Left wall of a weld head's housing, taken off to reach tubes and cables. Positions are (back, up) in mm from the front plate's seat and the housing's underside.

The front plate has M3 threads at 5 back, 15, 95, 180 and 255 up. The top plate has M3 threads at (32, 268) and (81, 268). A rear plate stands 97 back; its M3 screws point forward at 20, 100, 172 and 250 up, 3 outside the wall's inner face. The housing is 273 high.

Two 6 mm air tubes enter at (19, 134) and (34, 127). Two throttle screws, 6 across, at (32, 216) and (32, 253), reach 2 past the inner face and are set from outside.

A clamp lever turns 7 outside the inner face. The needles push up with 123 N, 167 in front of the rear plate; this wall takes half. Dry workshop, 300 a year.

Strength doesn't decide this wall. Half of 123 N x 167 mm is 10,300 N·mm, and a section 6 mm thick and 273 mm high sees only 10,300 / (6 x 273² / 6) = 0.14 N/mm².

The rear screws decide the thickness. They go into the wall's edge, where 6 mm leaves 1.5 mm on each side of an M3 thread; at 4 mm the thread would break out. Much thicker isn't possible either, because the lever passes 1 mm outside. The six screws into front and top plate are countersunk, so no head stands out.

I mill it from 6061-T6 plate, 97 x 273 mm, which gives square edges for the neighbours to seat on. The four edge threads are 7.5 mm deep, 2.5 times their diameter. Black anodising gives a hard surface.

Four 9 mm holes complete it. Two hold rubber grommets for the air tubes. The other two let the throttle screws reach into the wall with 1.5 mm all round, and a screwdriver gets at them with the housing closed.

The model, in build123d:

```python
"""Left cheek. Its front edge is at x = 0 and x runs forward, so distances back are negative; y runs up from the underside, z outward from the inner face."""

from build123d import *

UP, DOWN, FRONT, BACK, LEFT, RIGHT = (0, 0, 1), (0, 0, -1), (0, -1, 0), (0, 1, 0), (-1, 0, 0), (1, 0, 0)
PANEL_Y = 350
GROMMET_HOLE = 9
SLIDE_T = 6
SLIDE_Y = PANEL_Y - SLIDE_T
HOUSING_H = 273
HOUSING_Y = 245
FRONT_PLATE_T, CHEEK_T, TOP_PLATE_T, REBATE_LIP = 12, 6, 10, 2
ROOM_Y = HOUSING_Y + FRONT_PLATE_T
CHEEK_Y = HOUSING_Y + REBATE_LIP
CHEEK_SCREW_HS, SLIDE_SCREW_HS = (15, 95, 180, 255), (20, 100, 172, 250)
TOP_SCREW_YS, TOP_SCREW_H = (279, 328), HOUSING_H - TOP_PLATE_T / 2
CHEEK_SCREWS = [((CHEEK_Y + ROOM_Y) / 2, h) for h in CHEEK_SCREW_HS] + [(y, TOP_SCREW_H) for y in TOP_SCREW_YS]
TUBE_ENTRIES = [(266, 134), (281, 127)]
HOUSING_THREAD_L = 7.5
CYLINDER_Y = 279
CYLINDER_PORTS = (10, 47)
CYLINDER_TOP = HOUSING_H - TOP_PLATE_T
THROTTLE_HOLES = [(CYLINDER_Y, CYLINDER_TOP - z) for z in CYLINDER_PORTS]  # in the left cheek, to the screws of the speed controls
PITCH = {3: 0.5, 4: 0.7, 5: 0.8, 6: 1, 8: 1.25}
CLEARANCE = {3: 3.4, 4: 4.5, 5: 5.5, 6: 6.6, 8: 9}
COUNTERSUNK = 2.24  # ISO 10642: head over thread
SINKING = (Align.CENTER, Align.CENTER, Align.MAX)
ACROSS = {UP: RIGHT, DOWN: RIGHT, FRONT: RIGHT, BACK: LEFT, RIGHT: BACK, LEFT: FRONT}


def at(x, y, z, way=UP, turn=0):
    """A place whose z axis points along way. On upright faces its y axis points up."""
    return Plane((x, y, z), ACROSS[way], way).location * Rot(0, 0, turn)


def drill(places, d, depth):
    with Locations(*places):
        Cylinder(d / 2, depth, align=SINKING, mode=Mode.SUBTRACT)


def tap_blind(places, d, depth):
    """A thread to that depth, in a hole that goes three pitches further."""
    drill(places, d, depth)
    drill(places, d - PITCH[d], depth + 3 * PITCH[d])


def countersink(places, d, head, depth):
    drill(places, d, depth)
    with Locations(*places):
        Cone(d / 2, head / 2, (head - d) / 2, align=SINKING, mode=Mode.SUBTRACT)


def screw_sink(places, d, depth):
    countersink(places, CLEARANCE[d], COUNTERSUNK * d, depth)


side = -1

deep = SLIDE_Y - CHEEK_Y
with BuildPart() as plate:
    with BuildSketch():
        Rectangle(deep, HOUSING_H, align=Align.MIN)
    extrude(amount=CHEEK_T)
    screw_sink([(y - CHEEK_Y, h, CHEEK_T) for y, h in CHEEK_SCREWS], 3, CHEEK_T)
    tap_blind([at(deep, h, CHEEK_T / 2, RIGHT) for h in SLIDE_SCREW_HS], 3, HOUSING_THREAD_L)
    if side < 0:
        drill([(y - CHEEK_Y, h, CHEEK_T) for y, h in TUBE_ENTRIES + THROTTLE_HOLES], GROMMET_HOLE, CHEEK_T)
        mirror(about=Plane.YZ, mode=Mode.REPLACE)

result = plate.part
```
